In a stainless electrical cabinet, the mounting plate with the drives must stand clear of the wall. Four of these carry it.

- The wall is 1.9 mm stainless sheet. This mounting may not pierce it, because product drips on the other side.
- The gap from the wall's inner face to the plate's back is 19.1 mm.
- The plate is 6.35 mm thick, with 9 mm holes for M8 x 20 screws put in from the front.
- Plate and equipment weigh about 25 kg and hang upright.
- The plate goes in with its units already fitted, so no nut behind it can be held.
- 160 a year.

Since the wall may not be drilled, the standoff is welded to its inside. That makes 304 the natural match.

It is a slice of 25 mm round bar, sawn to 19.1 mm and tapped M8 right through. The fitter only turns screws from the front. An M8 x 20 screw enters 13.6 mm, more than one and a half diameters, and ends 5 mm short of the wall.

The load is small: 25 kg over four is 61 N each. The 25 mm diameter serves the thin sheet instead. It spreads the load over a weld about 78 mm round, and gives the plate a broad seat outside its 9 mm hole. Tapping through is simpler than a blind thread, and the wall closes the far end.

CAD program (FreeCAD, mm):

```python
"""Plate standoff."""

import FreeCAD as App
import Part
from FreeCAD import Vector

SKIN = 1.9
HALF_X = 750
SOFFIT = 115
CABINET_X = (HALF_X - SOFFIT, 890)
MOUNT_X = 656

MOUNT_STANDOFF = MOUNT_X - CABINET_X[0] - SKIN

part = Part.makeCylinder(12.5, MOUNT_STANDOFF).cut(Part.makeCylinder(4, MOUNT_STANDOFF))

result = part
Part.show(result)
```
